At the rear of a small field robot, one cross member carries an overhanging sprayer; one is needed a year. Measured from its middle, two 20 mm square frame rails with M5 tapped ends butt against its front face at 120 mm to each side, and two sprayer arms with M5 tapped ends stand on its rear face at 35 mm to each side, with a 1.2 mm panel between. It may be 20 mm high and deep and 260 mm long, to lie flush with its neighbours. The full sprayer weighs about 1.6 kg and hangs some 100 mm behind it, which with threefold bumps twists it with 5 N m, outdoors and in the wet.

The load is mostly twist, so the section should be closed. A slotted profile like the rest of the frame is open on four sides and much softer in torsion. I take a 20 x 20 mm square tube of 6063-T6 with 3 mm walls, sawn to 260 mm and drilled in a jig.

Each arm sends 2.5 N m to the nearer rail. The wall stress is 2,500 / (2 x 17² x 3) = 1.4 MPa, and over the 85 mm between arm and rail the tube turns by about 0.03°.

The 3 mm wall is there for the screws. At 35 mm each side, a 9 mm hole through the front wall lets the M5 head in, so that it bears on the inside of the rear wall and pulls the arm straight against it. At 120 mm each side, plain 5.5 mm holes go through both walls for long screws into the rails.

The part in FreeCAD (millimetres):

```python
"""Sprayer bearer. The upper rear cross bar, a closed tube because the sprayer twists it.

Origin in the tube's middle; z runs along it to the robot's left, x points forward, to the face that meets the rails.
"""

import FreeCAD as App
import Part
from FreeCAD import Vector

X = Vector(1, 0, 0)
SIDES = (1, -1)  # left, right
CLEAR = {3: 3.4, 4: 4.5, 5: 5.5, 6: 6.6}  # ISO 273 medium
BAR = 20
HEAD_BORE = 9
HALF = BAR / 2
RAIL_X = 120
ARM_X = 35
TUBE_WALL = 3

CROSS_L = 2 * RAIL_X + BAR


def bore(shape, d, points, way, depth):
    """Holes from these points along way."""
    for p in points:
        shape = shape.cut(Part.makeCylinder(d / 2, depth, Vector(*p), way))
    return shape


inner = BAR - 2 * TUBE_WALL
tube = Part.makeBox(BAR, BAR, CROSS_L, Vector(-HALF, -HALF, -CROSS_L / 2))
tube = tube.cut(Part.makeBox(inner, inner, CROSS_L, Vector(-inner / 2, -inner / 2, -CROSS_L / 2)))
tube = bore(tube, CLEAR[5], [(HALF, 0, s * x) for s in SIDES for x in (RAIL_X, ARM_X)], X * -1, BAR)
tube = bore(tube, HEAD_BORE, [(HALF, 0, s * ARM_X) for s in SIDES], X * -1, TUBE_WALL)

result = tube.removeSplitter()
Part.show(result)
```
